A 1.5 kg camera turret rolls about the flight axis on an aircraft's nose, and its fixed part must hold two ball bearings 37 mm outside and 7 mm wide, 12 mm apart, and a ring motor 50 mm outside and 10 mm long ahead of them. Its rear face rests on four rubber bushes with M4 bolts on 54 × 74 mm; behind that face a hub may pass through a 62 mm opening, and in front the turret's rain lip has a 120.6 mm bore and ends 30 mm ahead of that face. It also carries an encoder on two M2.5 screws 64 mm apart, a stop peg on an M3 screw 34 mm above the axis, and a 10 mm cable bush 41 mm below it. A 10 g landing puts 147 N at 123 mm ahead of the rear face. Rain reaches the outside; 100 a year.

The motor's air gap and the bearings' alignment depend on one thing: their seats must share an axis. I turn the part from 6061-T6 and bore all seats in one chucking, then anodise it.

It is a cup with a hub behind. The cup is 119 mm across, which leaves 0.8 mm under the rain lip. Its 1.5 mm rim shields motor and encoder. A 3 mm floor carries the bolts' clinch nuts, the encoder, the peg and the cable bush.

The hub is 55 mm across round the motor, so it can sway 3.5 mm in its opening, and 42 mm round the bearings. Both bearings share one 37.03 mm bore that ends at a lip. They slide in against it with a spacer between and are held by retaining compound.

With their centres 19 mm apart, the landing loads the front bearing with 147 × (136.5 + 19)/19 = 1,200 N. A bearing of this size stands more than twice that.

CAD program (build123d, mm):

```python
"""Collar. Seats the roll motor and both roll bearings, and carries the peg of the end stop.

z runs aft along the roll axis and y up; the rear face, which rests on the bushes, lies at z = 194.
"""

from build123d import *

COLLAR_X = (162, 194)
COLLAR_D = 119
HUB_X = 232
ROLL_BEARING, ROLL_MOTOR = (25, 37, 7), (50, 36, 10)  # 6805; stator outside, bore, length
ROLL_BEARING_X = (204, 223)
MOUNT = (27, 37)
ROLL_PEG = (34, 6, 12)
BEARING_PLAY = 0.03
ENCODER_BOLTS = 58
WIRE_HOLE = (-41, 10)


def peg(plane, d, z0, z1):
    return Solid.make_cylinder(d / 2, z1 - z0, plane.offset(z0))


def along(axis, *origin):
    return Plane(origin, x_dir=(0, 1, 0) if axis[0] else (1, 0, 0), z_dir=axis)


def corners(length, width):
    return [(sx * length / 2, sy * width / 2) for sx in (-1, 1) for sy in (-1, 1)]


Z = (0, 0, 1)


def turned(profile):
    """A body of revolution about z from (radius, z) corners."""
    with BuildPart() as part:
        with BuildSketch(Plane.XZ):
            Polygon(*profile, align=None)
        revolve(axis=Axis.Z)
    return part.part


MOUNTS = corners(2 * MOUNT[0], 2 * MOUNT[1])
ROLL_BORE = (ROLL_BEARING[1] + BEARING_PLAY) / 2
NUT_X = ROLL_BEARING_X[1] + ROLL_BEARING[2]
COLLAR_FLOOR = COLLAR_X[1] - 3
COLLAR = [(COLLAR_D / 2 - 1.5, COLLAR_X[0]), (COLLAR_D / 2, COLLAR_X[0]), (COLLAR_D / 2, COLLAR_X[1]), (ROLL_MOTOR[0] / 2 + 2.5, COLLAR_X[1]), (ROLL_MOTOR[0] / 2 + 2.5, ROLL_BEARING_X[0] + 2.5),
          (ROLL_BEARING[1] / 2 + 2.5, ROLL_BEARING_X[0] + 2.5), (ROLL_BEARING[1] / 2 + 2.5, HUB_X), (17, HUB_X), (17, NUT_X), (ROLL_BORE, NUT_X), (ROLL_BORE, ROLL_BEARING_X[0] + 0.1),
          (ROLL_BEARING[1] / 2 + 0.5, ROLL_BEARING_X[0] - 0.4), (ROLL_MOTOR[0] / 2, ROLL_BEARING_X[0] - 0.4), (ROLL_MOTOR[0] / 2, COLLAR_FLOOR + 0.5), (ROLL_MOTOR[0] / 2 + 0.5, COLLAR_FLOOR), (COLLAR_D / 2 - 1.5, COLLAR_FLOOR)]
COLLAR_HOLES = [(*p, 5.4) for p in MOUNTS] + [(0, *WIRE_HOLE)]
ENCODER_HOLES = [(s * (ENCODER_BOLTS / 2 + 3), 0) for s in (1, -1)]
COLLAR_TAPS = [(*p, 2.5) for p in ENCODER_HOLES] + [(0, ROLL_PEG[0], 3)]

with BuildPart() as part:
    add(turned(COLLAR))
    add([peg(along(Z, x, y, COLLAR_FLOOR), d, -1, 4) for x, y, d in COLLAR_HOLES + COLLAR_TAPS], mode=Mode.SUBTRACT)

result = part.part
```
